When a folding drone arm is latched, a hardened steel pin of 6 mm diameter swings sideways onto this small pad and pushes it back against disc springs. The springs then hold the joint shut with 1.2 kN. Crews do this at every flight, outdoors.

The pad slides in a bore of 8.5 mm that narrows to 7.5 mm at a shoulder. With the latch shut, the pin's near side lies 3.1 mm in front of that shoulder, square to the bore and 1.5 mm off its axis. The springs behind are 8 mm across with a 3.7 mm hole. The pin must push the pad 0.4 mm as it closes, and the pad must stay in when the latch is open. Quantity: 400 a year.

A 6 mm pin on a flat touches along a line. The flat reaches right across the 7.4 mm nose and the pin runs 1.5 mm off centre, so the line is 6.8 mm long. Contact pressure is 0.418 x √(1,200 x 200,000 / (6.8 x 3)) = 1.4 GPa. Soft stainless would dent, so the pad is 420, hardened to 50 HRC. That grade also stands the weather.

It is a turned part, 5 mm long, with a ramp and a flat milled on its nose before hardening. An 8.3 mm head, 1.5 mm thick, bears on the springs and cannot pass the shoulder. The 7.4 mm nose is 3.5 mm long, which leaves 0.4 mm between head and shoulder when latched: the travel asked for.

On the side from which the pin arrives, the ramp runs straight across the nose, parallel to the pin, and drops 0.6 mm over 1.2 mm. That is more than the travel, so the arriving pin first meets a slope.

A cone turned round a 5 mm flat would be simpler to make. But the pin would have to cross the rim between cone and flat with a little more than the final 1.2 kN on it, and there the line of contact shrinks to a point. Where it is 2 mm long, 0.2 mm inside the rim, the pressure is already 0.418 x √(1,200 x 200,000 / (2 x 3)) = 2.6 GPa, about where steel of 50 HRC yields. The rim would dent and score the pin. Rounding the rim would not cure this, since a round rim still meets the pin at a point.

The straight ramp meets the flat in an edge of 3 mm radius, polished after hardening, and the pin crosses it on a line 5.5 mm long. Two curves of 3 mm radius press like one of 1.5 mm on a flat, so the pressure is 0.418 x √(1,200 x 200,000 / (5.5 x 1.5)) = 2.3 GPa, short of yield. The ends of this edge and of the flat are eased in the same polish, as the pin overhangs them.

To keep the ramp toward the arriving pin, the nose has a flat on its far side, 3 mm from the axis. The arm's designer is asked for a flat to match in the 7.5 mm hole, 3.1 mm from its axis, with corners of 1 mm radius at most. It can be milled through the 8.5 mm bore. The pad can then turn by no more than about 4°, and the pin squares it by pressing on the nearer end of the ramp. In a round hole it could turn right away from the pin, so no pad is fitted until the arm has this flat.

The latch needs grease in service. The rounded edge will still wear, but it begins 0.3 mm outside the line on which the latched pin rests.

The part in CadQuery (millimetres):

```python
"""Catch pad. Hardened. The catch pin rides up its ramp and presses it 0.4 into its disc springs, which then draw the joint with 1.2 kN."""

import cadquery as cq

PAD_NOSE = (7.4, 3.5)
PAD_HEAD = (8.3, 1.5)
PAD_EDGE_Y, PAD_EDGE_R = 2.5, 3  # where the ramp leaves the flat, and the polished radius there
PAD_SLOPE = 0.6 / 1.2
PAD_KEY_Y = -3  # the flat that keeps the ramp toward the arriving pin; the arm's hole needs one to match

PAD_TOP = PAD_HEAD[1] + PAD_NOSE[1]
RAMP_FOOT = (PAD_NOSE[0], PAD_TOP - PAD_SLOPE * (PAD_NOSE[0] - PAD_EDGE_Y))  # outside the nose, which is rounded afterwards

# The nose as seen along the catch pin, which lies along X and arrives from +Y
nose = (
    cq.Workplane("YZ", origin=(-PAD_NOSE[0], 0, 0))
    .polyline([(PAD_KEY_Y, 0), (PAD_NOSE[0], 0), RAMP_FOOT, (PAD_EDGE_Y, PAD_TOP), (PAD_KEY_Y, PAD_TOP)])
    .close()
    .extrude(2 * PAD_NOSE[0])
    .edges(cq.selectors.NearestToPointSelector((0, PAD_EDGE_Y, PAD_TOP)))
    .fillet(PAD_EDGE_R)
    .intersect(cq.Workplane("XY").cylinder(3 * PAD_TOP, PAD_NOSE[0] / 2))
)
head = cq.Workplane("XY").circle(PAD_HEAD[0] / 2).extrude(PAD_HEAD[1])

result = nose.union(head)
```
